Please design the sealed housing for a thermal camera on a robot's tilting head. Datum: tilt axis (y 0, z 0), x from the camera's middle, y to the rear.

The camera is 44 wide, spans z −7 to 47 and reaches from y −60 at the lens to y 40. Its lens axis is at z 22. It comes in from behind on a lid, which closes at y 87 over a 1.5 mm gasket with four M4 screws. A window of 40 × 3 goes in front of the lens.

At x 41 a hollow hub carries the housing and lets the leads in: pilot 24 mm on the tilt axis, four M4 on a 48 circle. On the opposite side a 130 g lamp screws in by an M12 stud at y 0, z 17. A rain shade stands on two M4 screws at x −5, y −45 and 60. IP54, knocks from hands, all 2.2 kg hung from the hub. 60 a year.

The housing is a box with one open end, about 150 mm deep. Milling that from solid means long cutters and mostly chips, so I cast it in A356 by the lost-wax process and machine only the sealing rim, the window seat, the hub's face and the holes.

It is 82 × 98 outside and runs from y −67 to 87. The walls are 6 mm: hub, lamp and shade all screw straight into them, and an M4 gets over eight turns. The cavity's corners have a radius of 11, against 7 outside. That leaves metal in each corner for a blind M4 lid screw, so no lid screw breaks into the sealed space. The threads for hub, shade and lamp do go through. Thread lock seals the M4 screws, thread sealant the lamp's stud, and the hub's flange is laid in flange sealant.

The window sits in a recess 41 wide and 3 deep, on a ledge round a 32 mm hole, and is bedded in silicone. The hub's pilot is reamed, because it sets the pod on the tilt axis, and the face round it is milled in the same set-up, because it sets the pod square. Powder coated white, with the face under the hub, the pilot and the threads masked: a coat there would tilt the pod and choke the pilot.

The part in CadQuery (millimetres):

```python
"""Thermal pod."""

import cadquery as cq

PITCH = {4: 0.7}
POD_X, POD_HALF, POD_FRONT, POD_REAR, POD_LOW, POD_HIGH, POD_EDGE, POD_WALL = 145, 41, -67, 87, -30, 68, 7, 6
LID_SPOTS = [(x, z) for x in (POD_HALF - 5.5, 5.5 - POD_HALF) for z in (POD_LOW + 5.5, POD_HIGH - 5.5)]
LENS_Z = 22
PANE_T = 3
THERMAL_PANE = 40
LAMP_Y = 0
LAMP_Z = 17
HUB_PILOT = 24
SHADE_YS, SHADE_X = (-45, 60), 150

pod_room = (
    cq.Workplane("XY", origin=(0, POD_FRONT + POD_WALL, POD_LOW + POD_WALL))
    .box(
        2 * (POD_HALF - POD_WALL),
        POD_REAR - POD_FRONT - POD_WALL,
        POD_HIGH - POD_LOW - 2 * POD_WALL,
        centered=(True, False, False),
    )
    .edges("|Y").fillet(11)
    .faces("<Y").edges().fillet(2)
)

pod = (
    cq.Workplane("XY", origin=(0, POD_FRONT, POD_LOW))
    .box(2 * POD_HALF, POD_REAR - POD_FRONT, POD_HIGH - POD_LOW, centered=(True, False, False))
    .edges("|Y").fillet(POD_EDGE)
    .cut(pod_room)
)

# The pane's seat and the opening behind it
front = cq.Workplane("XZ", origin=(0, POD_FRONT, LENS_Z))
pod = pod.cut(front.circle((THERMAL_PANE + 1) / 2).extrude(-PANE_T))
pod = pod.cut(front.circle((THERMAL_PANE - 8) / 2).extrude(-POD_WALL))

# Blind M4 taps for the lid
rear = cq.Workplane("XZ", origin=(0, POD_REAR, 0)).pushPoints(LID_SPOTS)
pod = pod.cut(rear.circle(4 / 2).extrude(9))
pod = pod.cut(rear.circle((4 - PITCH[4]) / 2).extrude(9 + 3 * PITCH[4]))

# What is drilled in a pod's walls: for its hub, its lamp and the shade
hub = cq.Workplane("YZ", origin=(POD_HALF, 0, 0))
pod = pod.cut(hub.polarArray(48 / 2, 45, 360, 4).circle(4 / 2).extrude(-(POD_WALL + 2)))
pod = pod.cut(hub.circle(HUB_PILOT / 2).extrude(-POD_WALL))

lamp = cq.Workplane("YZ", origin=(-POD_HALF, LAMP_Y, LAMP_Z)).circle(12 / 2).extrude(POD_WALL)
pod = pod.cut(lamp)

shade = (
    cq.Workplane("XY", origin=(0, 0, POD_HIGH))
    .pushPoints([(POD_X - SHADE_X, y) for y in SHADE_YS])
    .circle(4 / 2)
    .extrude(-POD_WALL)
)
pod = pod.cut(shade)

result = pod
```
